- Base of a robot's turning camera head; it carries the head on a fixed upright spindle.
- Datum: the spindle's axis, with z 0 at this piece's underside. The fixed column's top is 3 mm below.
- Two bearings, 30 × 47 × 9, with a 7 mm spacer between; the upper one's top is at z 35. Shaft seal 35 × 47 × 7 from z 0. Retaining ring for a 47 bore, 1.75 thick.
- A worm wheel is fixed on the spindle above: hub 35 in diameter from z 35, rim from z 41.
- The head body's floor, 5 mm thick, sits at z 14: a 54.2 mm opening on the spindle's axis, M4 threads at x ±42, y ±42.
- The worm's carrier needs M4 screws from below at (46, −14), (46, 18), (36, 2), and 3 mm dowels at (32, 32), (44, −27).
- Camera pods swing past at x ±72.
- Loads: 8 N m of tilting in a jolt, 4.5 N m of drive torque.
- Dusty air; 200 a year.

Tilting loads go through two bearings whose centres are only 16 mm apart, about 500 N on each, so their seat must be one straight bore. I mill the foot from 6061-T6 and bore that seat from below in one set-up.

The plate is 14 mm thick. A 54 mm boss carries the seat up to a shoulder at z 35 and ends at z 38, 3 mm under the wheel's rim. The bearings go in from below against that shoulder; a groove at z 8 to 10 takes the retaining ring, and the seal closes the mouth.

All seven M4 heads are sunk 4.5 mm, because a 4 mm head left proud would strike the column as the head turns. The dowel holes are a press fit, so the carrier returns to its place after a repair.

At 140 mm wide the foot passes between the pods with 2 mm at each side. Two small notches are cut into the underside at the rear edge.

CAD program (CadQuery, mm):

```python
"""Head foot. Here the underside lies at z -108, so add 108 for heights from the underside; +y is the front."""

import cadquery as cq

CIRCLIP_GROOVE = 49.5
CIRCLIP_SLOT = 1.85
FOOT_W, FOOT_Y, FOOT_Z, FOOT_T, FOOT_R, FOOT_BOSS_D, FOOT_PITCH, NOTCH_X = 140, (-60, 78), -108, 14, 16, 54, 84, 27
HEAD_WALL = 5
HEAD_Z = FOOT_Z + FOOT_T
WHEEL_Z = 16
CARRIER_SCREWS = [(46, -14), (46, 18), (36, 2)]
CARRIER_DOWELS = [(32, 32), (44, -27)]
PAN_BEARING = (30, 47, 9)
PAN_SEAT_Z = -98
PAN_BASE_Z = HEAD_Z + HEAD_WALL
CLEARANCE = {3: 3.4, 4: 4.5, 5: 5.5, 6: 6.6, 8: 9}
LEAD_IN = 0.5
TIGHT = 0.02
SIDES = (-1, 1)


def grid(pitch, centre=(0, 0)):
    return [(centre[0] + i * pitch[0] / 2, centre[1] + j * pitch[1] / 2) for j in SIDES for i in SIDES]


FOOT_SCREWS = grid((FOOT_PITCH, FOOT_PITCH))
PAN_WHEEL_Z = PAN_BASE_Z + WHEEL_Z
FOOT_COUNTERBORE, FOOT_BOSS_Z, NOTCH, NOTCH_H = 4.5, PAN_WHEEL_Z + 3, (9, 20, 4), 6


def rounded(width, length, radius, height, at=(0, 0)):
    """A block with rounded corners, standing on the underside of the foot."""
    return (
        cq.Workplane("XY", origin=(*at, FOOT_Z))
        .rect(width, length)
        .extrude(height)
        .edges("|Z")
        .fillet(radius)
    )


DOWEL_D = 3

bore_d = PAN_BEARING[1]
bore_r = (bore_d - TIGHT) / 2
mouth_r = bore_d / 2 + LEAD_IN  # the lead-in chamfer of the bore

boss = (
    cq.Workplane("XY", origin=(0, 0, HEAD_Z))
    .circle(FOOT_BOSS_D / 2)
    .extrude(FOOT_BOSS_Z - HEAD_Z)
    .faces(">Z")
    .edges()
    .chamfer(LEAD_IN)
)

bearing_bore = (
    cq.Workplane("XZ")
    .polyline([
        (0, FOOT_Z),
        (mouth_r, FOOT_Z),
        (bore_r, FOOT_Z + mouth_r - bore_r),
        (bore_r, PAN_SEAT_Z - CIRCLIP_SLOT),
        (CIRCLIP_GROOVE / 2, PAN_SEAT_Z - CIRCLIP_SLOT),
        (CIRCLIP_GROOVE / 2, PAN_SEAT_Z),
        (bore_r, PAN_SEAT_Z),
        (bore_r, PAN_WHEEL_Z),
        (bore_d / 2 - 2, PAN_WHEEL_Z),
        (bore_d / 2 - 2, FOOT_BOSS_Z),
        (0, FOOT_BOSS_Z),
    ])
    .close()
    .revolve(360, (0, 0, 0), (0, 1, 0))
)

screws = FOOT_SCREWS + CARRIER_SCREWS
foot = (
    rounded(FOOT_W, FOOT_Y[1] - FOOT_Y[0], FOOT_R, FOOT_T, (0, sum(FOOT_Y) / 2))
    .union(boss)
    .cut(bearing_bore)
    .copyWorkplane(cq.Workplane("XY", origin=(0, 0, FOOT_Z)))
    .pushPoints(screws)
    .circle(CLEARANCE[4] / 2)
    .cutBlind(FOOT_T)
    .pushPoints(screws)
    .circle(8 / 2)
    .cutBlind(FOOT_COUNTERBORE)
    .pushPoints(CARRIER_DOWELS)
    .circle((DOWEL_D - TIGHT) / 2)
    .cutBlind(FOOT_T)
)
for s in SIDES:  # drip notches
    foot = foot.cut(rounded(*NOTCH, NOTCH_H, (s * NOTCH_X, FOOT_Y[0])))

result = foot
```
